A robot's turret has an access opening on its flat side, beside the base motor. It needs a removable cover that keeps out hands and swarf. The space behind is drained, so the cover needn't be watertight.

From the centre of the opening:

- Opening: 104 wide, 86 high, corners R14.
- Threads: four M5, 9 deep, at 122 × 104.
- Faced frame: 150 wide at its foot, 144 at its top, from 77 below to 67 above. The cover may overhang its sides by 5.
- People work next to it, so no sharp outer edges.
- It turns with the robot at up to 148°/s.
- 300 a year.

A flat plate does this job. I cut it by laser from 6 mm 6061-T6, stiff enough to need only the four corner screws and no folded edge or rib.

At 150 × 132 mm it overlaps the opening by 23 mm all round, and overhangs the frame's narrower top by about 3 mm a side. The screws lie 14 mm in from the sides. The R18 corners still leave about 12 mm from each screw's centre to the edge, so a 9.5 mm button head clears the 2 mm bevel that runs round the outer face.

M5 × 12 screws pass the plate and take 6 mm of thread. There is no gasket, since the space behind drains. White paint covers the plate.

The part in CadQuery (millimetres):

```python
"""Turret cover."""

import cadquery as cq

CLEAR = {3: 3.4, 4: 4.5, 5: 5.5, 6: 6.6, 8: 9, 10: 11, 12: 13.5}

COVER = (150, 132)
COVER_R = 18
COVER_T = 6
COVER_BEVEL = 2
COVER_SCREWS = (122, 104)

result = (
    cq.Workplane("XY")
    .rect(*COVER)
    .extrude(COVER_T)
    .edges("|Z")
    .fillet(COVER_R)
    .faces(">Z")
    .edges()
    .chamfer(COVER_BEVEL)
    .faces(">Z")
    .workplane(origin=(0, 0, COVER_T))
    .rect(*COVER_SCREWS, forConstruction=True)
    .vertices()
    .hole(CLEAR[5])
)
```
